An upper eyelid is driven by a part that swings 45° over an eyeball of 26.4 mm. Origin: the ball's centre; x runs outward along the swing axis, y back, z up. All positions are with the lid open.

- Pivots: two 2 mm pins on x, from lugs whose inner faces are at x ±16.3.
- Lid: a support in the silicone lid couples here and must pull off forward. Its flat face is parallel to a plane through x that leans 24° back, and lies 1 mm ahead of it. It has four 2 × 1 mm magnets at radius 16.6, at ±5.3° and ±15.9° from the middle, and two cones, 2.4 mm wide and 0.7 high, at ±26.5°.
- Drive: an M2 ball stud at (6.1, 11.9, 17.4), its axis turned 25° forward from x. The rod comes from behind; it pushes the lid shut and pulls it open, with up to 30 N.
- Behind, the eye's own arm swings past, up to 4.2 mm above centre with the eye level. A tie bar is pinned to its end, 18 mm from the centre, and reaches 6.2 mm above centre. The eye's straight ahead is 25° inward of -y; from there it turns 22.5° to each side and tilts 20° up and down.

100 a year.

A thin curved arch with a lever, magnet pockets and a crank is a shape for powder-printed PA12. Only the pivots need accuracy, so they are reamed to 2.1 mm.

The inside is a sphere of 14.05 mm radius, which leaves 0.85 mm to the ball. The legs end in 5 mm hubs at 16.1 mm from the centre, 0.2 mm short of each lug. The outer leg is cranked forward and the arch's outer back corner bevelled, since the eye's arm and the tie bar pass there.

At the top the band thickens to a block 18.6 mm wide with the flat coupling face. Its four magnet pockets are 1.1 mm deep, so the 1 mm magnets lie just under the face and the faces meet first. Two conical dimples, 0.15 mm larger than the cones, centre the support and release it straight forward.

The lever carries a 5.8 mm boss with a 3 mm hole for a heat-set M2 insert, because a thread cut in nylon would wear under the rod.

The part in FreeCAD (millimetres):

```python
"""Left lid band."""

import FreeCAD as App
import Part
from FreeCAD import Vector

EYE_X, EYE_Y, EYE_R = 31, -68, 13.2
SIDES = (1, -1)
X, Y, Z = Vector(1, 0, 0), Vector(0, 1, 0), Vector(0, 0, 1)
ORIGIN = Vector(0, 0, 0)
LEAD_IN = 0.3


def frame(origin, z_dir=Z):
    return App.Placement(origin, App.Rotation(Z, z_dir))


def turn(axis, angle):
    return App.Placement(ORIGIN, App.Rotation(axis, angle))


def place(placement, shape):
    return shape.transformed(placement.toMatrix())


def block(x0, x1, y0, y1, z0, z1):
    return Part.makeBox(x1 - x0, y1 - y0, z1 - z0, Vector(x0, y0, z0))


def peg(at, along, d, start, end):
    """A cylinder on the line through at, from start to end along it."""
    return Part.makeCylinder(d / 2, end - start, at + along * start, along)


def taper(at, along, d0, d1, start, end):
    return Part.makeCone(d0 / 2, d1 / 2, end - start, at + along * start, along)


def globe(radius):
    return Part.makeSphere(radius).rotated(ORIGIN, Z, -90)


def slab(points, along):
    """An outline through points, extruded along a vector."""
    return Part.Face(Part.makePolygon(points + points[:1])).extrude(along)


def both_sides(corners):
    return corners + [(-u, v) for u, v in reversed(corners)]


def lead_in(at, along, d):
    """The chamfer at the mouth of a hole."""
    return taper(at, along, d + 2 * LEAD_IN, d - 2 * LEAD_IN, 0, 2 * LEAD_IN)


def insert_hole(seat, d, depth):
    """For a heat-set insert whose face lies in the seat."""
    return place(seat, peg(ORIGIN, -Z, d + 1, 0, depth))


PIN_D = 2
PIN_FREE = 2.09
EYES = [Vector(s * EYE_X, EYE_Y, 0) for s in SIDES]
EYE_GAP = 0.9  # between ball and lid: the play of their pivots takes 0.4 of it at most, and the error of two prints 0.4
LID_SPLAY = 25
LID_JOINT = 114
BAND_IN = EYE_R + EYE_GAP
BAND_HUB = 16.1
BAND_OUT = 18.8
LIDS = [App.Placement(eye, App.Rotation(Z, s * LID_SPLAY)) for s, eye in zip(SIDES, EYES)]
LID_FACE, COUPLING = turn(X, 90 - LID_JOINT), -1  # the band lies in its XZ plane, and meets the support on a flat face at that y
ARCH_HALF = 9.3
ARCH_R = 16.6
HUB_ROOM = 8
ARCH_BEVEL = [(5, 3.6), (10.3, 0.8), (20, 0.8), (20, 3.6)]  # off the band's outer back corner, where the eye's arm and the tie bar pass
LID_MAGNET_D = 2
LID_POCKET = 1.1
CONE_D = 2.4
CONE_HIGH = 0.7
LID_MAGNETS, LID_CONES = [
    [LID_FACE * turn(Y, s * a) * frame(Vector(0, COUPLING, ARCH_R), Y) for s in SIDES for a in angles]
    for angles in ((5.3, 15.9), (26.5,))
]
LID_SEATS = [frame(Vector(s * 31.5, -54.6, 17.4), X * s) for s in SIDES]


def lid_arch(start, end):
    """The thick part of band and support that holds their four magnets."""
    corners = both_sides([(ARCH_HALF, 5), (ARCH_HALF, 15.5), (7.2, 20)])
    profile = slab([Vector(u, -5, v) for u, v in corners], Y * 10)
    return place(LID_FACE, peg(ORIGIN, Y, 2 * BAND_OUT, start, end).common(profile))


def lid_cone(grow):
    return taper(ORIGIN, Z, CONE_D + 2 * grow, CONE_D - 2 * CONE_HIGH, 0, CONE_HIGH + grow)


seat = LIDS[0].inverse() * LID_SEATS[0]

# The outer leg is cranked forward, clear of the eye's arm when it looks down and inward
band = peg(ORIGIN, Y, 2 * BAND_HUB - 0.1, -1.8, 2.4).common(block(-20, 20, -5, 5, 0, 20))
band = band.cut([
    block(-20, 0, -5, 0, -1, 20),
    block(0, ARCH_HALF + 0.3, -5, COUPLING, -1, 20),
    block(0, 20, 0.8, 5, -1, 10.8),
])
part = place(LID_FACE, band)
part = part.multiFuse([
    lid_arch(COUPLING, 3.6),
    peg(ORIGIN, X, 5, BAND_IN, BAND_HUB),
    peg(ORIGIN, -X, 5, BAND_IN, BAND_HUB),
    place(seat, peg(ORIGIN, -Z, 5.8, 0, 4.5)),
]).removeSplitter()
bevel = slab([Vector(u, v, HUB_ROOM) for u, v in ARCH_BEVEL], Z * (BAND_OUT - HUB_ROOM))
part = part.cut(place(LID_FACE, bevel))

x, y, z = LID_SEATS[0].Base
corners = [(y - 0.5, z + 2.7), (y - 5.6, z - 1.6), (y - 6.6, z - 4.6), (y - 4, z - 6), (y + 1.5, z - 2.2)]
arm = slab([Vector(x - 4.5, u, v) for u, v in corners], X * 4.5)
part = part.fuse(place(LIDS[0].inverse(), arm)).removeSplitter()

part = part.cut(globe(BAND_IN - 0.05))
part = part.cut(peg(ORIGIN, X, PIN_FREE, -20, 20))
part = part.cut([lead_in(X * (s * BAND_HUB), X * -s, PIN_D) for s in SIDES])
part = part.cut(insert_hole(seat, 2, 4.5))
part = part.cut(place(seat, peg(ORIGIN, Z, 5, 0, 2.5)))
part = part.cut(place(seat, peg(ORIGIN, Z, 9.4, 2.5, 9)))
part = part.cut([place(magnet, peg(ORIGIN, Z, LID_MAGNET_D + 0.2, 0, LID_POCKET)) for magnet in LID_MAGNETS])
part = part.cut([place(cone, lid_cone(0.15)) for cone in LID_CONES])

result = part.removeSplitter()
Part.show(result)
```
